Needed: the target that trips the position sensors as our carriage passes at 500 mm/s. Five a year.

It mounts on the outer face of an upright plate on the carriage, by two M4 threads 30 mm apart along the travel. From those threads, downwards: the plate ends at 9 mm, a cross plate's underside is at 22 mm, and the sensors' upward faces are at 73 mm. From the plate's outer face, inwards: the cross plate starts at 5 mm, the sensors lie between 57 and 85 mm, and a carriage block stands at 90 mm.

The sensors are inductive. Three are M12 and see mild steel at 4 mm; their nuts set their height. The fourth, a block, sees it at 10 mm. After a sensor trips, the carriage takes up to 50 mm to stop, and the signal must last until then. Everything here is sprayed with water.

The target has to reach under the cross plate and lie flat over the sensors. One strip does it, bent twice: it hangs 29 mm below the screws, slopes inward at 45°, and ends in a flat toe.

The toe's underside passes 2 mm above the sensors. It ends 87 mm in from the plate's face, which covers the sensors and stays 3 mm from the carriage block.

Along the travel the strip is 60 mm wide, so a sensor stays covered through the 50 mm of braking.

It is 2 mm stainless 304, which needs no coating under the spray. Inductive sensors see it at only about 0.7 of their range, for the M12 ones 2.8 mm, of which 0.81 is assured: 2.3 mm. The 2 mm gap still works, but an error of 1° in the upper bend moves the toe by over 1 mm at the sensors, so the M12 sensors must be set to the gap with a feeler gauge at assembly. The block has range to spare but no nuts: 1° downward lowers the toe by 1.5 mm at its inner edge and leaves 0.5 mm. So check the gap over the block first, and bend the strip true if it is under 1 mm. The strip is laser-cut with its two 4.5 mm holes, then bent.

The model, in build123d:

```python
"""Switch dog. The origin lies midway between its screws, on the plate's outer face; y points up and z out of the plate."""

from collections import namedtuple
from functools import cache
from build123d import *

X, Y, Z = Vector(1, 0, 0), Vector(0, 1, 0), Vector(0, 0, 1)
CLEARANCE = {3: 3.4, 4: 4.5, 5: 5.5, 6: 6.6, 8: 9, 10: 11}
COUNTERBORE = {3: 6.5, 4: 8, 5: 9.5, 6: 11, 8: 14}
SENSOR_TOP = 339
DOG_WIDTH = 60
DOG_T = 2
DOG_SCREWS = (-15, 15)
DOG_SCREW_Z = 412
Bore = namedtuple("Bore", "at way d depth screw thread through sink cone ream", defaults=(0, 0, True, None, 0, False))


def place(at=(0, 0, 0), x=None, z=Z):
    """A place whose own z and x axes point as given."""
    return Plane(origin=at, x_dir=x or (X if abs(z.X) < 0.5 else Y), z_dir=z).location


def plain(d, points, way, depth, **more):
    return [Bore(Vector(p), way, d, depth, **more) for p in points]


def clear(m, points, way, depth, sink=0, **more):
    """Clearance holes for screws of size m, counterbored so deep."""
    return plain(CLEARANCE[m], points, way, depth, screw=m, sink=(COUNTERBORE[m], sink) if sink else None, **more)


def spun(outline, mode=Mode.ADD):
    """Revolves an outline of (radius, z) points about z."""
    with BuildSketch(Plane.XZ) as half:
        Polygon(*outline, align=None)
    return revolve(half.sketch, Axis.Z, mode=mode)


@cache
def hole_shape(d, depth, screw, thread, through, sink, cone):
    steps = [(screw / 2, 0), (screw / 2, -thread), (d / 2, -thread)] if thread else [(d / 2, 0)]
    if sink:
        steps = [(sink[0] / 2, 0), (sink[0] / 2, -sink[1]), (d / 2, -sink[1])]
    if cone:
        steps = [(cone / 2, 0), (d / 2, (d - cone) / 2)]
    tip = [(0, -depth)] if through else [(0, -depth - 0.3 * d)]
    wall = steps[:2] if thread == depth else steps + [(d / 2, -depth)]
    with BuildPart() as hole:
        spun([(0, 0), *wall, *tip])
    return hole.part.solid()


def drill(holes):
    """Cuts a list of holes into the piece that is being built."""
    if holes:
        add([place(h.at, z=-h.way) * hole_shape(*h[2:9]) for h in holes], mode=Mode.SUBTRACT)


def folded(path, t, plane, width):
    """A strip bent along path, with its thickness to the left and an inside radius of one thickness."""
    corners = [Vector(p) for p in path]
    ways = [(b - a).normalized() for a, b in zip(corners, corners[1:])]
    lefts = [Z.cross(w) for w in ways]
    inside = [p + (a + b) * (t / (1 + a.dot(b))) for p, a, b in zip(corners, lefts[:1] + lefts, lefts + lefts[-1:])]
    with BuildSketch(plane.offset(-width / 2)) as side:
        Polygon(*[(p.X, p.Y) for p in corners + inside[::-1]], align=None)
        for k in range(1, len(path) - 1):
            for p, radius in zip((corners[k], inside[k]), (2 * t, t) if ways[k - 1].cross(ways[k]).Z > 0 else (t, 2 * t)):
                fillet(side.vertices().sort_by_distance(p)[0], radius)
    extrude(side.sketch, width, dir=plane.z_dir)


SWITCH_DOG_HOLES = clear(4, [(x, 0, DOG_T) for x in DOG_SCREWS], -Z, DOG_T)
holes = SWITCH_DOG_HOLES

drop, slant = DOG_SCREW_Z - SENSOR_TOP - 2 - DOG_T, 40
with BuildPart() as dog:
    folded([(-drop, -87), (-drop, -slant), (slant - drop, 0), (9, 0)], DOG_T, Plane.YZ, DOG_WIDTH)
    drill(holes)

result = dog.part
```
